Behind the board and motor of a robot servo, this cover closes the case and gives a bracket's free horn its pivot: 6 mm across, M3 tapped, horn face at z −14.7, with 147 N across it at stall. Measured from the output axis and mid-plane, it meets the frame at z −4.6 round a 0.8 mm lip. M2 case screws reach z −8.9 at (−7, ±9.3) and −7.5 at (32.86, ±10.25), and the bracket's M2 screws enter at z −16, at (8.3, ±10.25) and (32.75, ±10.25). Inside are a 17 mm motor at (25, 0), with tags to z −15.9, and two 9.9 × 4.9 mm sockets centred at (13.8, ±5.1) that need plugging from behind; the bracket leaves 45.5 × 25 mm and, between its screws, room to z −19. Make 25,000 a year for dry indoor use.

The motor's tags lie almost at the mounting face, so a flat cover would leave them 0.1 mm. I raise a pad to z −17.9 over a pocket that reaches z −16.9, which gives the tags 1 mm of air and keeps a 1 mm wall. The floor behind the horn is also 1 mm.

With these pockets and this volume, A380 die casting is the natural process: 3° of draft, 0.8 mm fillets, then machining outside, at the seats for lip and motor, and at the threads.

The pivot is part of the casting. With 147 N at the middle of its length, 1.95 mm from the land, the tapped boss sees about 14 MPa in bending. The 1 mm floor under it is the weaker section. At the floor's mid-depth the moment is 147 × 2.65 = 390 N mm. Taken as a disc of 9.4 mm radius, clamped at its rim round a stiff boss of 3 mm radius, the floor sees 6 × 390 / (2π × 3 × 1²) × (9.4² − 3²) / (9.4² + 3²), about 100 MPa, against a yield of about 160 MPa for A380. That sum leaves out the land, which helps, and the window's free edge, which does not, so the floor must not get thinner. A 10 mm land, 0.2 mm high, keeps the horn's rubbing off the seat.

One window, 21 × 5.8 mm, serves both sockets. At the far corners the case screws and bracket screws share a solid post from opposite ends, with about 1 mm left between their holes.

CAD program (CadQuery, mm):

```python
"""Rear cover."""

import math
import cadquery as cq

LENGTH = 45.22
WIDTH = 24.72
NEAR_X = -10.11
FAR_X = NEAR_X + LENGTH
NEAR_CHAMFER = 2.8
CORNER_R = 2
EDGE = 0.2  # break on the outer edges
SEAM_EDGE = 0.1
REAR_SEAM_Z = -4.6
HORN_SEAT_Z = 14.5  # both sides
MOUNT_FACE_Z = 16  # both sides
STEP_X = 5.5
HORN_ROOM_R = 11  # the steps curve round a 19.2 disc horn
PAD_Z = -17.9
PAD_FOOT_X, PAD_CREST_X, PAD_END_X = 17.3, 19.7, 29.7
PAD_W = 18.5
PAD_R = 0.6
BOSS_D, BOSS_Z = 6, -18.6
LAND_D, LAND_Z = 10, -14.7
WINDOW_X, WINDOW_L, WINDOW_W, WINDOW_R = 13.8, 5.8, 21, 1.1  # takes two Molex 5264 plugs, whose wires leave straight out through the bracket's opening
CHANNEL_W = 12
M2 = (2, 0.4, 1.6, 2.2)
M3 = (3, 0.5, 2.5, 3.4)
TAP_LEAD, TAP_ROOM = 2.5, 2  # pitches of the tap's lead beyond the full thread, and of drilled hole beyond the tap
MOUNT_Y = 10.25
MOUNT_X = 8.3
REAR_MOUNTS = [(x, s * MOUNT_Y) for x in (MOUNT_X, MOUNT_X + 24.45) for s in (1, -1)]
MOUNT_THREAD_L = 3.2
MOUNT_BOSS_R = 1.8
FAR_SCREWS = [(FAR_X - 2.25, s * MOUNT_Y) for s in (1, -1)]
NEAR_SCREWS = [(-7, s * 9.3) for s in (1, -1)]
FAR_THREAD_L, NEAR_THREAD_L = 3.5, 5
DRAFT, CAST_R = 3, 0.8  # degrees; fillet round each floor
WELL_R = 9.4
ROOM_Y, ROOM_X, ROOM_CHAMFER = 11, 33.75, 5.2
POCKET_R, SMALL_POCKET_R = 2.1, 1.5
LIP_T, LIP_H, LIP_PLAY = 0.65, 0.8, 0.02
REBATE_H, REBATE_X = LIP_H + 0.2, -5.5
REAR_FLOOR_Z, REAR_BOSS_Z = -13.5, -10.3
MOTOR_FLOOR_X, MOTOR_FLOOR_Z = 13.5, -15
TAIL_X, TAIL_L, TAIL_W, TAIL_Z = 24.4, 8.6, 16.4, -16.9
MOTOR_AT = (25, 0)
MOTOR_BORE_D, MOTOR_BORE_Z = 17.4, -12  # milled through the frame, and on into the rear cover's end wall


def mirrored(half):
    """A closed outline from the half of it on the +Y side."""
    return half + [(x, -y) for x, y in reversed(half) if y] + half[:1]


def case_outline():
    side = WIDTH / 2
    points = mirrored([(FAR_X, side), (NEAR_X + NEAR_CHAMFER, side), (NEAR_X, side - NEAR_CHAMFER)])
    return cq.Sketch().polygon(points).vertices().fillet(CORNER_R).reset()


def room_outline():
    """The room inside all three sections; it passes inside the corner screws."""
    apex = WELL_R * math.sqrt(2)
    points = mirrored([(ROOM_X, ROOM_Y - ROOM_CHAMFER), (ROOM_X - ROOM_CHAMFER, ROOM_Y), (ROOM_Y - apex, ROOM_Y), (-apex, 0)])
    return (
        cq.Sketch()
        .polygon(points)
        .vertices("not <X")
        .fillet(POCKET_R)
        .reset()
        .vertices("<X")
        .fillet(WELL_R)
        .reset()
    )


def rebate_outline():
    return (
        cq.Sketch()
        .face(room_outline().wires().val().offset2D(LIP_T + LIP_PLAY)[0])
        .push([(REBATE_X + LENGTH / 2, 0)])
        .rect(LENGTH, WIDTH, mode="i")
        .reset()
        .vertices("<X")
        .fillet(POCKET_R)
        .reset()
    )


def rounded_box(x, length, width, radius):
    return cq.Sketch().push([(x, 0)]).rect(length, width).reset().vertices().fillet(radius).reset()


def window_outline():
    return rounded_box(WINDOW_X, WINDOW_L, WINDOW_W, WINDOW_R)


def tail_outline():
    return rounded_box(TAIL_X, TAIL_L, TAIL_W, POCKET_R)


def rear_floor_outline():
    """The room less the mount bosses, with round corners."""
    floor = room_outline().push(REAR_MOUNTS[:2]).circle(MOUNT_BOSS_R, mode="s").reset().clean()
    rim = floor.wires().val()
    return cq.Sketch().face(rim.offset2D(-SMALL_POCKET_R)[0].offset2D(SMALL_POCKET_R)[0])


def motor_floor_outline():
    points = mirrored([(ROOM_X, ROOM_Y - ROOM_CHAMFER), (ROOM_X - ROOM_CHAMFER, ROOM_Y), (MOTOR_FLOOR_X, ROOM_Y)])
    return cq.Sketch().polygon(points).vertices().fillet(POCKET_R).reset()


def prism(outline, start, end):
    """An outline extruded between two levels."""
    return cq.Workplane("XY", origin=(0, 0, start)).placeSketch(outline).extrude(end - start)


def cored(outline, mouth, floor):
    """A cast pocket: it narrows from its mouth, and has a fillet round its floor."""
    return (
        cq.Workplane("XY", origin=(0, 0, mouth))
        .placeSketch(outline)
        .extrude(floor - mouth, taper=DRAFT)
        .faces("<Z")
        .edges()
        .fillet(CAST_R)
    )


def bore(d, mouth, end, places=((0, 0),)):
    """Flat-bottomed holes from their mouth to their end."""
    return cq.Workplane("XY", origin=(0, 0, mouth)).pushPoints(list(places)).circle(d / 2).extrude(end - mouth)


def tapped_depth(thread, length):
    return length + TAP_LEAD * thread[1]


def drilled_depth(thread, length):
    return tapped_depth(thread, length) + TAP_ROOM * thread[1]


def tapped(thread, mouth, length, places):
    """Blind tapped holes; length runs along +Z, or along -Z if it is negative."""
    end, floor = (mouth + math.copysign(depth(thread, abs(length)), length) for depth in (tapped_depth, drilled_depth))
    return bore(thread[0], mouth, end, places).union(bore(thread[2], mouth, floor, places))


pad = (
    cq.Workplane("XZ")
    .polyline([
        (PAD_FOOT_X, -HORN_SEAT_Z),
        (PAD_FOOT_X, -MOUNT_FACE_Z),
        (PAD_CREST_X, PAD_Z),
        (PAD_END_X, PAD_Z),
        (PAD_END_X, -HORN_SEAT_Z),
    ])
    .close()
    .extrude(PAD_W / 2, both=True)
    .edges("|Z and >X")
    .fillet(PAD_R)
)
pad = (
    pad.edges()
    .filter(lambda e: e.BoundingBox().zmax < -MOUNT_FACE_Z + 0.01)
    .filter(lambda e: e.BoundingBox().xmax > PAD_CREST_X + 0.01 or abs(e.Center().y) > 1)
    .chamfer(EDGE)
)

mount_face = (
    prism(case_outline(), REAR_SEAM_Z, -MOUNT_FACE_Z)
    .intersect(
        cq.Workplane("XY", origin=(STEP_X, 0, 0))
        .box(LENGTH, 2 * WIDTH, 4 * MOUNT_FACE_Z, centered=(False, True, True))
    )
    .cut(bore(2 * HORN_ROOM_R, REAR_SEAM_Z, -MOUNT_FACE_Z))
    .cut(cq.Workplane("XY").box(WINDOW_X, CHANNEL_W, 4 * MOUNT_FACE_Z, centered=(False, True, True)))
    .cut(prism(window_outline(), REAR_SEAM_Z, -MOUNT_FACE_Z))
    .faces("<Z")
    .edges()
    .chamfer(EDGE)
)

# pivot for the free horn, on its thrust land
pivot = (
    cq.Workplane("XZ")
    .polyline([
        (0, -HORN_SEAT_Z),
        (LAND_D / 2, -HORN_SEAT_Z),
        (LAND_D / 2, LAND_Z),
        (BOSS_D / 2, LAND_Z),
        (BOSS_D / 2, BOSS_Z + EDGE),
        (BOSS_D / 2 - EDGE, BOSS_Z),
        (0, BOSS_Z),
    ])
    .close()
    .revolve(360, (0, 0, 0), (0, 1, 0))
)

cover = (
    prism(case_outline(), REAR_SEAM_Z, -HORN_SEAT_Z)
    .faces("<Z")
    .edges()
    .chamfer(EDGE)
    .union(mount_face)
    .faces(">Z")
    .edges()
    .chamfer(SEAM_EDGE)
    .union(pad)
    .union(pivot)
    .cut(bore(M3[0], BOSS_Z, REAR_FLOOR_Z))
)

# room for the board and the motor's tail
cover = (
    cover.cut(cored(room_outline(), REAR_SEAM_Z, REAR_BOSS_Z))
    .cut(cored(rear_floor_outline(), REAR_SEAM_Z, REAR_FLOOR_Z))
    .cut(cored(motor_floor_outline(), REAR_SEAM_Z, MOTOR_FLOOR_Z))
    .cut(cored(tail_outline(), MOTOR_FLOOR_Z, TAIL_Z))
    .cut(prism(rebate_outline(), REAR_SEAM_Z, REAR_SEAM_Z - REBATE_H))
    .cut(bore(MOTOR_BORE_D, REAR_SEAM_Z, MOTOR_BORE_Z, [MOTOR_AT]))
    .cut(prism(window_outline(), REAR_FLOOR_Z + CAST_R, -MOUNT_FACE_Z))
)

# screws
cover = (
    cover.cut(tapped(M2, REAR_SEAM_Z, -NEAR_THREAD_L, NEAR_SCREWS))
    .cut(tapped(M2, REAR_SEAM_Z, -FAR_THREAD_L, FAR_SCREWS))
    .cut(tapped(M2, -MOUNT_FACE_Z, MOUNT_THREAD_L, REAR_MOUNTS))
)

result = cover
```
